A powder feeder for a welding cell stands on a column beside the robot. Design the upright between the column's two end plates, both of weldable mild steel. The origin is the middle of the foot plate's upper face.

- Top plate's underside at 1,623 mm.
- Foot plate: screws with 30 mm washers at (±62, ±85) mm; a spanner must reach them.
- Top plate: M8 cap screws at (±40, ±70) mm, put in from below.
- Load: 50 kg of feeder and powder, and a 200 N push at the top from any side. It should move less than 1 mm there.
- Indoors, dusty, painted.
- 150 a year.

Stiffness sizes this piece, not strength. A square section of 100 × 100 × 5 mm has about 2.7 million mm⁴ in both directions. Under the 200 N push its top moves 200 × 1,623³ / (3 × 210,000 × 2.7 million) = 0.5 mm. A 50 mm tube with the same wall would move over 4 mm.

Its sides stand 50 mm from the middle. That leaves 20 mm to the foot's washers and 13 mm to the heads of the M8 screws, enough for the tools.

This is a stock hollow section in S235, so the work is one square saw cut at each end, 1,623 mm apart. Both ends are welded to their plates all round. The bending stress is about 6 MPa, so the 5 mm wall is there for stiffness and easy welding.

The part in build123d (millimetres):

```python
"""Column tube. z runs from the foot plate's underside, 20 below the brief's origin."""

import math
from collections import namedtuple
from build123d import *

Facing = namedtuple("Facing", "face outline high band", defaults=(6, 0))
Pocket = namedtuple("Pocket", "face outline depth cored fit mouth", defaults=(0, False, 0))  # a seal's seat opens to its mouth in a cone
FineThread = namedtuple("FineThread", "face spots d pitch depth")  # tapped in milled bores
Spigot = namedtuple("Spigot", "face outline high band")  # a band milled down to the face, all round a disc that is left standing
DRILL_POINT = 140
LEAD_IN = 0.4
SEAL_LEAD_IN = 30  # degrees


def polar(radius, angle, centre=(0, 0)):
    return (centre[0] + radius * math.cos(math.radians(angle)), centre[1] + radius * math.sin(math.radians(angle)))


def bearing_to(a, b):
    return math.degrees(math.atan2(b[1] - a[1], b[0] - a[0]))


FOOT_T = 20
COLUMN_H = 1655
COLUMN_TUBE = (100, 100, 5, 10)
COLUMN_TOP_T = 12


def band(face, outline, lift=0):
    """The closed wire of an outline on a face."""
    if len(outline) == 1:
        return Wire.make_circle(outline[0][2], Plane(face._replace(out=1).seat(outline[0], lift * face.out)))
    normals = [bearing_to(a, b) - math.degrees(math.acos((a[2] - b[2]) / math.dist(a[:2], b[:2]))) for a, b in zip(outline, outline[1:] + outline[:1])]
    edges = []
    for k, corner in enumerate(outline):
        after, start = outline[(k + 1) % len(outline)], normals[k - 1]
        arc = [face.point(polar(corner[2], start + (normals[k] - start) % 360 * share, corner), lift) for share in (0, 0.5, 1)]
        edges += [Edge.make_three_point_arc(*arc), Edge.make_line(arc[2], face.point(polar(after[2], normals[k], after), lift))]
    return Wire(edges)


def section_edges(points):
    """Edges in the XZ plane through (diameter, z); a third number rounds that corner."""
    corners = [Vector(p[0] / 2, 0, p[1]) for p in points]
    edges, here = [], corners[0]
    for k, corner in enumerate(corners[1:], 1):
        if len(points[k]) == 3:
            back, on = (corners[k - 1] - corner).normalized(), (corners[k + 1] - corner).normalized()
            half, radius = math.radians(back.get_angle(on) / 2), points[k][2]
            first, last = corner + back * (radius / math.tan(half)), corner + on * (radius / math.tan(half))
            edges += [Edge.make_line(here, first), Edge.make_three_point_arc(first, corner + (back + on).normalized() * (radius / math.sin(half) - radius), last)]
            here = last
        else:
            edges.append(Edge.make_line(here, corner))
            here = corner
    return edges


def spun(points):
    """A closed profile (diameter, z), revolved about z."""
    return Solid.revolve(Face(Wire(section_edges([*points, points[0]]))), 360, Axis.Z)


def tube(bore, od, z0, z1):
    return spun([(bore, z0), (od, z0), (od, z1), (bore, z1)])


def hole_tool(holes):
    """What drill, tap, reamer, countersink and counterbore take away at one spot."""
    d, deep = (holes.d - 0.2, holes.depth + 1) if holes.ream else (holes.d, holes.depth)
    points = [(0, -deep - d / 2 / math.tan(math.radians((holes.point or DRILL_POINT) / 2))), (d, -deep)]
    if holes.tap or holes.ream:
        reach = min(holes.thread or holes.depth, deep - 0.1)
        points += [(d, -reach), (holes.tap or holes.d, -reach)]
    mouth = points[-1][0]
    if holes.sink:
        points += [(mouth, (mouth - holes.sink) / 2), (holes.sink + 2, 1)]
    elif holes.cbore:
        points += [(mouth, 0), (holes.cbore, 0), (holes.cbore, holes.above)]
    else:
        points += [(mouth, 1)]
    return spun([*dict.fromkeys(points), (0, points[-1][1])])


def machine(cuts):
    """Cuts faces, pockets and holes in the part being built."""
    for cut in cuts:
        if isinstance(cut, Facing):
            extrude(Face(band(cut.face, cut.outline)), cut.high, cut.face.way, mode=Mode.SUBTRACT, clean=False)
        elif isinstance(cut, Spigot):
            d = 2 * cut.outline[0][2]
            add(cut.face.seat(cut.outline[0]) * tube(d, d + 2 * cut.band, 0, cut.high), mode=Mode.SUBTRACT, clean=False)
        elif isinstance(cut, Pocket) and cut.fit:
            d = 2 * cut.outline[0][2]
            lead_in = [(d, (d - cut.mouth) / 2 / math.tan(math.radians(SEAL_LEAD_IN))), (cut.mouth, 0), (cut.mouth, 1)] if cut.mouth else [(d, -LEAD_IN), (d + 2 * LEAD_IN + 2, 1)]
            seat = spun([(0, -cut.depth), (d, -cut.depth), *lead_in, (0, 1)])
            add(cut.face.seat(cut.outline[0]) * seat, mode=Mode.SUBTRACT, clean=False)
        elif isinstance(cut, Pocket):
            extrude(Face(band(cut.face, cut.outline, 1)), cut.depth + 1, -cut.face.way, mode=Mode.SUBTRACT, clean=False)
        else:
            with Locations(*[cut.face.seat(spot) for spot in cut.spots]):
                add(tube(0, cut.d, -cut.depth, 1) if isinstance(cut, FineThread) else hole_tool(cut), mode=Mode.SUBTRACT, clean=False)


section = COLUMN_TUBE
top = COLUMN_H - COLUMN_TOP_T
cuts = ()

wide, deep, wall, corner = section
with BuildPart() as piece:
    with BuildSketch(Plane.XY.offset(FOOT_T)):
        RectangleRounded(wide, deep, corner)
        RectangleRounded(wide - 2 * wall, deep - 2 * wall, corner - wall, mode=Mode.SUBTRACT)
    extrude(amount=top - FOOT_T)
    machine(cuts)

result = piece.part
```
